- Covers the ring of screws at a robot joint's seam and keeps dust and splashes out (IP54) while the joint turns.
- Datum: the nose of the turning housing, z = 0.
- The band sits on a fixed collar, 109 mm across, from z = −12 to −1, with twenty screw heads sunk in it. At z = −12 the casting steps out, to 115 mm on one joint and 119 on another.
- The nose is a flat painted ring, from 115 to 119 mm across.
- Motion: two whole turns end to end, up to 150°/s.
- Fitters must be able to take it off without dismantling the arm, and put it back by hand.
- 600 a year.

Since the arm is already assembled when the band goes on, it must be either split or elastic. A split would leak, so it is a closed ring moulded in NBR, which stretches over the housing and stands grease.

Its bore is 106.8 mm, 2% under the collar, so it grips without glue or clips. It is 11 mm wide and fills the collar from the casting's step to its edge, over all twenty screws. When free it is 115 mm outside, close to the castings beside it.

The seal is a thin lip on the edge toward the nose. When free it leans outward to 114.4 mm across at its tip and reaches 0.4 mm past the nose's plane. Both sizes allow for the collar, which stretches the band by 2% and so carries the tip out by about 1 mm a side. The stretch also narrows the band by 1%, or 0.12 mm. Fitted, the lip meets the ring at about 116.5 mm across, is bent back by nearly 0.3 mm and presses lightly. Bending pushes the tip out by about 0.4 mm more a side, which leaves 0.8 mm to the ring's outer edge. A lip that grows straight from the band's outside, 1 mm further out, comes to 118.5 mm across when fitted, only 0.25 mm inside that edge, and bending pushes it out further; with a reach of 0.25 mm it is bent back by only 0.13 mm. So the band's outer edge is bevelled by 1 mm, and the lip grows from the bevel's inner end, where it is as thin and can bend freely. The joint slides under it at about 0.15 m/s at most, so a film of grease is enough.

CAD program (CadQuery, mm):

```python
"""Seam band L."""

import cadquery as cq

COLLAR_Z = -12
SEAM_Z = -1
COLLAR_WALL = 6.5
BAND_STRETCH = 0.02
BAND_PRELOAD = 0.4  # the lip's free reach past the nose's plane; the stretch takes 0.12 of it

# diameters
spigot = 96
band = 115
collar = spigot + 2 * COLLAR_WALL


def seam_band_outline(collar, band):
    """The band covers the ring of screws. Its greased lip, drawn free, seals on the next housing's nose.
    It grows from behind a bevel, as the stretch over the collar carries it 1 mm outward."""
    bore, r = round(collar / 2 * (1 - BAND_STRETCH), 1), band / 2
    return [(r, COLLAR_Z), (r, SEAM_Z - 2), (r - 1, SEAM_Z - 1), (r + 0.4, -0.4), (r - 0.3, BAND_PRELOAD), (r - 1.4, SEAM_Z), (bore, SEAM_Z), (bore, COLLAR_Z)]


result = (
    cq.Workplane("XZ")
    .polyline(seam_band_outline(collar, band))
    .close()
    .revolve(360, (0, 0, 0), (0, 1, 0))
)
```
